Piston for a 20 mm air cylinder with a 15 mm stroke. Datum: the rear of the disc that it is clamped against; distances run rearward.

- Rod stub: 8.98 mm, reaches 7.5 mm in, sealed by an O-ring 9 x 1.
- Screw M6 x 16 with a 12 mm washer, seated at 13 mm, clamps with 2,500 N.
- Ring magnet 17 x 13 x 2, next to the disc, free of load.
- Z-ring seal 20 x 14 x 2.25.
- Guide ring 20 x 16.9 x 2.4, split, carrying 280 N sideways. It enters the barrel first.
- Spring: bore 13.8 mm, 13 to 18 N, seat at 9.5 mm.
- Front cap: its spigot ends at 1.7 mm with the rod out; bore 17.8 mm. Keep 0.4 mm from it.
- Rear cap: its spigot ends at 9.5 mm with the rod in. Its 19.2 mm mouth narrows to 16.4 mm, at 45° to the axis. Overtravel is up to 0.6 mm at 10 bar; leave 0.8 mm for it.

10 bar on either side. 4,000 a year.

Every feature is round, so the piston is turned from 6061-T6. The bore, hub, lands and both grooves are cut in one chucking, which keeps the seal concentric with the rod.

From the front, a 12.9 mm hub carries the magnet. It is 2.1 mm long, so the disc rests on the hub and not on the magnet. The wide part starts there, 0.4 mm clear of the front spigot. It holds the seal's groove, 14 x 2.5 mm, then the guide ring's, 16.9 x 2.5 mm. The 19.4 mm lands stay off the bore.

The rear land is only 18.6 mm, with a ramp. The split ring springs over it, and it enters the rear cap's mouth during overtravel. A 13.4 mm pilot centres the spring.

The stub's bore is 8.3 mm deep, 0.8 more than the stub needs, so the screw clamps the piston. At the hub's end the clamp presses with about 2,500 / 26 = 96 MPa.

The model, in CadQuery:

```python
"""Piston. z = 0 is the rear face, which the spring presses on. The brief's datum is the hub's end, z = 9.5, and its distances run toward -z."""

from math import radians, tan
import cadquery as cq

BORE = 20  # H9
LEAD = 0.3  # chamfers, and depth of the O-ring's lead-in
LEAD_ANGLE = 25  # lead-in of what a seal passes
GLAND_DEPTH = 0.8
GLAND_W = 1.3
STUB_D = 9
STUB_L = 9
STUB_SHORT = 0.8  # the stub ends short of its bore's floor, so that the screw clamps
M6_CLEAR = 6.6
PISTON_D, LAND = BORE - 0.6, 0.8
PILOT_D, PILOT_L = 13.4, 3.5  # centres the spring
REAR_LAND_D, RAMP = 18.6, 0.6  # the wear ring springs over this land
WEAR_SEAT_D, WEAR_SEAT_W = 16.9, 2.5  # ISO 10766 groove, h8
GROOVE_D, GROOVE_W = 14, 2.5
MAGNET_BORE = 13
MAGNET_T = 2
MAGNET_PLAY = 0.1  # the glue's room round the hub and under the disc; the magnet carries no load
DISC_T = 1.5
PISTON_EDGE = 0.2
LEAD_SLOPE = tan(radians(LEAD_ANGLE))
GROOVE_AT = LAND + WEAR_SEAT_W + LAND
MAGNET_AT = GROOVE_AT + GROOVE_W + LAND
HUB_D, HUB_L = MAGNET_BORE - MAGNET_PLAY, MAGNET_T + MAGNET_PLAY
PISTON_H = MAGNET_AT + HUB_L
STUB_SEAT_L = STUB_L - DISC_T + STUB_SHORT


def turned(*corners):
    """A solid of revolution about Z, its half section through corners (diameter, z)."""
    return cq.Workplane("XZ").polyline([(d / 2, z) for d, z in corners]).close().revolve(360, (0, 0, 0), (0, 1, 0))


gland = STUB_D + 2 * GLAND_DEPTH
piston = turned(
    (0, -PILOT_L), (PILOT_D, -PILOT_L), (PILOT_D, 0),
    (REAR_LAND_D - 2 * RAMP, 0), (REAR_LAND_D, RAMP), (REAR_LAND_D, LAND),
    # Grooves for the wear ring and the seal
    (WEAR_SEAT_D, LAND), (WEAR_SEAT_D, LAND + WEAR_SEAT_W), (PISTON_D, LAND + WEAR_SEAT_W),
    (PISTON_D, GROOVE_AT), (GROOVE_D, GROOVE_AT), (GROOVE_D, GROOVE_AT + GROOVE_W), (PISTON_D, GROOVE_AT + GROOVE_W),
    (PISTON_D, MAGNET_AT - PISTON_EDGE), (PISTON_D - 2 * PISTON_EDGE, MAGNET_AT),
    (HUB_D, MAGNET_AT), (HUB_D, PISTON_H), (0, PISTON_H),
)
piston = piston.faces(">Z").edges().chamfer(LEAD)

# Screw hole, seat for the rod's stub and gland for its O-ring
piston = (
    piston.faces(">Z").workplane(origin=(0, 0, PISTON_H))
    .cboreHole(M6_CLEAR, STUB_D, STUB_SEAT_L)
    .faces(">Z").workplane(origin=(0, 0, PISTON_H))
    .circle(gland / 2).cutBlind(-GLAND_W)
)
lead_in = turned((0, PISTON_H), (gland + 2 * LEAD * LEAD_SLOPE, PISTON_H), (gland, PISTON_H - LEAD), (0, PISTON_H - LEAD))
piston = piston.cut(lead_in).faces("<Z").edges().chamfer(LEAD)

result = piston
```
